We need the rear closure of a sealed motor; it also carries the rear bearing and the encoder. Datum: the case's rear face and the shaft axis, minus meaning into the motor.

- Case: bore 93, M5 screws on the diagonals at radius 53.5.
- Bearing 6203 (40 outside): −56 to −44, free to slide, load about 100 N. A wave spring 1.9 high sits behind it. The ring must not creep round.
- Shaft: 15 across behind the bearing, where it runs on to the encoder.
- Live coil ends: down to radius 28.4, as far back as −52. Stay 3 mm away.
- Encoder: 50 across, −35 to −4. Two M3 screws at radius 29, left and right, hold its spring leaf, front face at −37, ears out to radius 32.5; the leaf must flex both ways. It needs a space apart from the winding.
- Signal wires: leave upward at −28 through a grommet for a 14 mm hole in a 3 mm wall, which their 9 mm plug must pass.
- Cover: sealed on a 70 mm spigot 7.5 long, M4 screws on the diagonals at radius 40.5.

IP67; 3,000 a year.

One deep cup can do all of this: encoder inside, bearing in its nose, flange on the case. At 3,000 a year that shape suits die casting in A380, with 3 mm walls and 1.5° of draft. The fits are turned afterwards.

The hub round the bearing is 24.5 mm in radius. It reaches in among the coil ends and still keeps 3.9 mm away. The seat is bored 40.02, so the ring slides, and an O-ring in a groove stops it from creeping.

The cup's radius is 33.5 mm, which clears the ears of the encoder's leaf. They stand on two pads 1.5 mm high, so the leaf can bend towards the floor as well as away from it. The floor closes off the winding except for the shaft's 18 mm hole.

The flange is 121 across and 5 thick. Its spigot has an O-ring groove. The M4 holes are blind, in bosses outside the cover's seal, so they open no path for water.

CAD program (CadQuery, mm):

```python
"""Rear end bell.

z = 0 is the case's rear face, z points out of the motor and y up.
A station (..._AT) is a distance behind the motor's mounting face, which lies at z = -230.
"""

import math
import cadquery as cq

WIDTH = 124
BELL_L = 55
SPIGOT_PLAY = 0.06
HOUSING_L = 175
REAR_AT = BELL_L + HOUSING_L
REAR_BORE = 93
REAR_SPIGOT_L = 9
CORD_GROOVE_W = 2.7
CORD_GROOVE = 1.5
REAR_BEARING, REAR_BEARING_AT = (17, 40, 12, 24.4), 174  # 6203, sliding
BEARING_SLIDE = 0.02
CREEP_GROOVE_W = 2
CREEP_GROOVE = 1.25
SPRING_H = 1.9
REAR_FLANGE_D, REAR_FLANGE_T = 121, 5
DIE_STOCK, DIE_DRAFT, DIE_WALL, DIE_CORNER = 0.5, 1.5, 3, 0.8
CUP_R, CUP_FLOOR_AT, CUP_HOLE_D = 33.5, 191.5, 18  # the encoder's compartment
SPRING_SEAT_AT = REAR_BEARING_AT + REAR_BEARING[2] + SPRING_H
REAR_HUB_R, REAR_HUB_AT, REAR_SPIGOT_BORE = 24.5, 173, 84
REAR_TIE_R, COVER_SCREW_R, TETHER_SCREW_R = 53.5, 40.5, 29
GROMMET_AT = 202
GROMMET_D = 14
COVER_LIP_D = 70
COVER_LIP = 7.5
TETHER_LIFT = 1.5  # the tether's ears stand on two pads, so that its leaf gives either way as the motor warms
THREADS = {3: (0.5, 3.4), 4: (0.7, 4.5), 5: (0.8, 5.5), 6: (1, 6.6)}
DRILL_POINT = 140
COVER_TAP = (4, 9, 10.5)
TETHER_TAP = (3, 6.5, 7.5)
DOWN = cq.Vector(0, 0, -1)


def tan(degrees):
    return math.tan(math.radians(degrees))


def polar(r, degrees):
    return r * math.cos(math.radians(degrees)), r * math.sin(math.radians(degrees))


def around(r, count=4, start=45):
    return [polar(r, start + k * 360 / count) for k in range(count)]


def turned(points):
    """A round piece, from half of its section with points as (radius, z)."""
    return cq.Workplane("XZ").polyline(points).close().revolve(360, (0, 0, 0), (0, 1, 0))


def placed(shape, points, z):
    """Copies of a shape at points on the level z."""
    return cq.Workplane("XY", origin=(0, 0, z)).pushPoints(points).eachpoint(lambda loc: shape.moved(loc), True)


def rounded(length, width, r):
    return cq.Sketch().rect(length, width).vertices().fillet(r)


def drilled_hole(d, deep):
    return turned([(0, 0), (d / 2, 0), (d / 2, -deep), (0, -deep - d / 2 / tan(DRILL_POINT / 2))])


def tapped_hole(d, thread, deep):
    core = drilled_hole(d - THREADS[d][0], deep)
    return cq.Workplane("XY").circle(d / 2).extrude(-thread).union(core)


def spigot(d, play, length, way):
    """A spigot with its O-ring groove and lead-in, from its root outward along z (way 1) or against it (-1)."""
    r, root, land = (d - play) / 2, d / 2 - CORD_GROOVE, (length - CORD_GROOVE_W) / 2
    points = [(r, 0), (r, land), (root, land), (root, length - land), (r, length - land), (r, length - 0.8), (r - 0.5, length)]
    return [(x, way * z) for x, z in points]


CUP_FLOOR, SPRING_SEAT, REAR_HUB = CUP_FLOOR_AT - REAR_AT, SPRING_SEAT_AT - REAR_AT, REAR_HUB_AT - REAR_AT
REAR_SEAT_R = (REAR_BEARING[1] + BEARING_SLIDE) / 2
REAR_SEAT = [(REAR_SEAT_R + 0.4, REAR_HUB), (REAR_SEAT_R, REAR_HUB + 0.8), (REAR_SEAT_R, SPRING_SEAT), (CUP_HOLE_D / 2, SPRING_SEAT), (CUP_HOLE_D / 2, CUP_FLOOR)]
CREEP_AT = REAR_BEARING_AT + REAR_BEARING[2] / 2
REAR_SPIGOT = spigot(REAR_BORE, SPIGOT_PLAY, REAR_SPIGOT_L, -1)
COVER_SEAT = [(COVER_LIP_D / 2 + 0.5, REAR_FLANGE_T), (COVER_LIP_D / 2, REAR_FLANGE_T - 1.4), (COVER_LIP_D / 2, REAR_FLANGE_T - COVER_LIP - 0.5), (CUP_R, REAR_FLANGE_T - COVER_LIP - 2)]
TETHER_PLACES = around(TETHER_SCREW_R, 2, 0)
GROMMET_Y = CUP_R + (GROMMET_AT - CUP_FLOOR_AT) * tan(DIE_DRAFT) + DIE_WALL


def rear_bell_casting():
    back, nose, floor, lean = REAR_FLANGE_T + DIE_STOCK, REAR_HUB - DIE_STOCK, SPRING_SEAT - DIE_STOCK, tan(DIE_DRAFT)
    rim, ring, seat, lip = REAR_FLANGE_D / 2, REAR_BORE / 2 + DIE_STOCK, REAR_SEAT_R - DIE_STOCK, -REAR_SPIGOT_L - DIE_STOCK
    cup = [(CUP_R + (back - CUP_FLOOR) * lean, back), (CUP_R, CUP_FLOOR)]
    wall = [(CUP_R + DIE_WALL - 0.1, floor), (CUP_R + DIE_WALL - CUP_FLOOR * lean, 0)]
    corners = [cup[1], (seat - 0.5, floor), (ring + 0.3, -DIE_STOCK)]
    points = [
        (rim, back), *cup, (CUP_HOLE_D / 2 - DIE_STOCK - 0.3, CUP_FLOOR), (CUP_HOLE_D / 2 - DIE_STOCK, floor), (seat - 0.5, floor), (seat, nose),
        (REAR_HUB_R - 0.4, nose), (REAR_HUB_R, floor), *wall, (REAR_SPIGOT_BORE / 2 - 0.5, 0), (REAR_SPIGOT_BORE / 2, lip), (ring, lip), (ring + 0.3, -DIE_STOCK),
        (rim - 0.2, -DIE_STOCK),
    ]
    half = (
        cq.Sketch()
        .polygon([*points, points[0]])
        .vertices()
        .filter(lambda v: abs(v.Y) < 0.01 or (abs(v.Y - floor) < 0.01 and v.X > seat))
        .fillet(1.5)
        .reset()
        .vertices()
        .filter(lambda v: any(math.hypot(v.X - x, v.Y - z) < 0.001 for x, z in corners))
        .fillet(DIE_CORNER)
        .reset()
    )
    bell = cq.Workplane("XZ").placeSketch(half).revolve(360, (0, 0, 0), (0, 1, 0))
    bell = bell.union(placed(cq.Solid.makeCone(4.6, 4.2, REAR_SPIGOT_L - 0.5, dir=DOWN), around(COVER_SCREW_R), 1))
    # cored leads for the tapped holes
    bell = bell.cut(placed(cq.Solid.makeCone(1.55, 1.25, 8.5, dir=DOWN), around(COVER_SCREW_R), back))
    # ribs between hub and floor, and the bosses for the tether
    bosses = (
        cq.Workplane("XY")
        .polarArray(TETHER_SCREW_R - 2, 0, 360, 2)
        .placeSketch(rounded(11.2, 7.2, 1.5))
        .extrude(-5, taper=3)
        .translate((0, 0, SPRING_SEAT + 1))
    )
    ribs = (
        cq.Workplane("XY")
        .polarArray(REAR_HUB_R + 4, 45, 360, 4)
        .placeSketch(rounded(12, DIE_WALL + 0.4, 1))
        .extrude(-5, taper=3)
        .translate((0, 0, SPRING_SEAT + 1))
    )
    # the tether's pads
    pads = (
        cq.Workplane("XY")
        .polarArray(TETHER_SCREW_R + 1, 0, 360, 2)
        .placeSketch(rounded(10, 8, 2))
        .extrude(-TETHER_LIFT - 1, taper=-5)
        .translate((0, 0, CUP_FLOOR + TETHER_LIFT))
    )
    return bell.union(bosses).union(ribs).union(pads)


casting, cover, tether = rear_bell_casting(), tapped_hole(*COVER_TAP), tapped_hole(*TETHER_TAP)
nose = [(REAR_HUB_R + 1, REAR_HUB - 5), (REAR_HUB_R + 1, REAR_HUB)]
inside = [*COVER_SEAT[::-1], (WIDTH, REAR_FLANGE_T), (WIDTH, 10), (0, 10)]
creep_groove = (
    cq.Workplane("XY", origin=(0, 0, CREEP_AT - REAR_AT))
    .circle(REAR_BEARING[1] / 2 + CREEP_GROOVE)
    .extrude(CREEP_GROOVE_W / 2, both=True)
)
tie_holes = (
    cq.Workplane("XY", origin=(0, 0, REAR_FLANGE_T))
    .pushPoints(around(REAR_TIE_R))
    .circle(THREADS[5][1] / 2)
    .extrude(-2 * REAR_FLANGE_T)
)
grommet_hole = (
    cq.Workplane("XZ", origin=(0, GROMMET_Y, GROMMET_AT - REAR_AT))
    .circle(GROMMET_D / 2)
    .extrude(6, both=True)
)

result = (
    casting
    .cut(turned([(0, REAR_HUB - 5), *nose, *REAR_SEAT, *inside]))
    .cut(turned([(WIDTH, 0), *REAR_SPIGOT, (REAR_SPIGOT_BORE / 2 - 1, -REAR_SPIGOT_L), (REAR_SPIGOT_BORE / 2 - 1, -15), (WIDTH, -15)]))
    .cut(creep_groove)
    .cut(tie_holes)
    .cut(placed(cover.val(), around(COVER_SCREW_R), REAR_FLANGE_T))
    .cut(placed(tether.val(), TETHER_PLACES, CUP_FLOOR + TETHER_LIFT))
    .cut(grommet_hole)
)
```
